Please design the stand for a survey robot's lidar; we build ten a year.

Datum is the centre of the lidar's underside, z up, y forward. The lidar is 103 mm across and weighs 0.8 kg, with its centre of mass about 35 mm up. It has four M4 threads, 8 mm deep, on a 60 mm circle at 45°, and two 4 mm dowels, 2.5 mm long, at x ±36.

It stands over two cross bars of slotted profile, 20 mm wide, whose slots take M5 nuts. The slots run along x at y ±65, and the bars' tops are 71 mm below the datum, so that the lidar sees over nearby instruments. The lidar is mounted on the bench; afterwards the stand is screwed to the bars from above. Jolts reach 5 g. It is indoors, wiped with damp cloths, and hands will touch it.

One folded strip does the job: 3 mm 5052 sheet, laser-cut, tumbled to take the edges off, and powder coated.

It is a 90 mm wide bridge with its top at the lidar's seat, two legs 90 mm apart outside, and feet turned outward onto the bars. Turned outward, the feet put their screws at x ±32, y ±65, which is 72 mm from the axis. The lidar's radius is 51.5 mm, so a driver passes it from above.

The foot holes are 7 mm for M5, because four bends lie between them and their spacing varies. The top has 4.5 mm screw holes and 4.3 mm dowel holes.

A 60 x 38 mm window in each leg saves about 36 g in all and leaves four posts of 15 x 3 mm. At 5 g fore and aft each takes 10 N, and bends to 10 x 19 / 22.5 = 8 MPa.

CAD program (CadQuery, mm):

```python
"""Lidar bracket. z = 0 is the lidar's seat."""

import math
import cadquery as cq


def polar(radius, angle):
    return radius * math.cos(math.radians(angle)), radius * math.sin(math.radians(angle))


def circle(d, count, start=45):
    """Spots on a bolt circle."""
    return [polar(d / 2, start + 360 * k / count) for k in range(count)]


def grid(xs, ys):
    return [(x, y) for x in xs for y in ys]


CLEAR = {3: 3.4, 4: 4.5, 5: 5.5, 6: 6.6, 8: 9}  # ISO 273 medium
LOOSE_HOLE = 7  # for M5, where the holes lie across bends or welds
CELL = 20
HIGH_Z = 507
HOOP_Y = 280
BAR_YS = (HOOP_Y, 410)  # the front bar
PLATE_T = 3
LIDAR_Z = 588
LIDAR_Y = sum(BAR_YS) / 2
LIDAR_SCREWS, LIDAR_DOWELS = circle(60, 4), [(-36, 0), (36, 0)]
LIDAR_BRACKET_W, LIDAR_BRACKET_SPAN, LIDAR_FOOT_XS, LIDAR_LAND = 90, 90, (-32, 32), 15


def edges_at(spots):
    """Picks the edges whose centres lie at these (|y|, z) spots."""
    return lambda e: any(math.hypot(abs(e.Center().y) - y, e.Center().z - z) < 0.01 for y, z in spots)


leg, toe, foot = LIDAR_BRACKET_SPAN / 2, BAR_YS[1] - LIDAR_Y + CELL / 2, HIGH_Z + CELL / 2 + PLATE_T - LIDAR_Z
inside, sole = leg - PLATE_T, foot - PLATE_T

# folded sheet
bracket = (
    cq.Workplane("YZ")
    .polyline([
        (toe, foot), (leg, foot), (leg, 0), (-leg, 0), (-leg, foot), (-toe, foot),
        (-toe, sole), (-inside, sole), (-inside, -PLATE_T), (inside, -PLATE_T), (inside, sole), (toe, sole),
    ])
    .close()
    .extrude(LIDAR_BRACKET_W / 2, both=True)
)
bracket = bracket.edges("|X").filter(edges_at([(inside, -PLATE_T), (leg, foot)])).fillet(PLATE_T)
bracket = bracket.edges("|X").filter(edges_at([(leg, 0), (inside, sole)])).fillet(2 * PLATE_T)

# lidar screws and dowels
bracket = (
    bracket.copyWorkplane(cq.Workplane("XY"))
    .pushPoints(LIDAR_SCREWS)
    .circle(CLEAR[4] / 2)
    .cutBlind(-PLATE_T)
    .copyWorkplane(cq.Workplane("XY"))
    .pushPoints(LIDAR_DOWELS)
    .circle(4.3 / 2)
    .cutBlind(-PLATE_T)
)

# windows in the legs
window = (
    cq.Workplane("XY")
    .box(LIDAR_BRACKET_W - 2 * LIDAR_LAND, 2 * leg, -foot - 2 * LIDAR_LAND)
    .edges("|Y")
    .fillet(6)
    .translate((0, 0, foot / 2))
)
bracket = bracket.cut(window)

# foot holes
bracket = (
    bracket.copyWorkplane(cq.Workplane("XY", origin=(0, 0, foot)))
    .pushPoints(grid(LIDAR_FOOT_XS, [y - LIDAR_Y for y in BAR_YS]))
    .circle(LOOSE_HOLE / 2)
    .cutBlind(-PLATE_T)
)

result = bracket
```
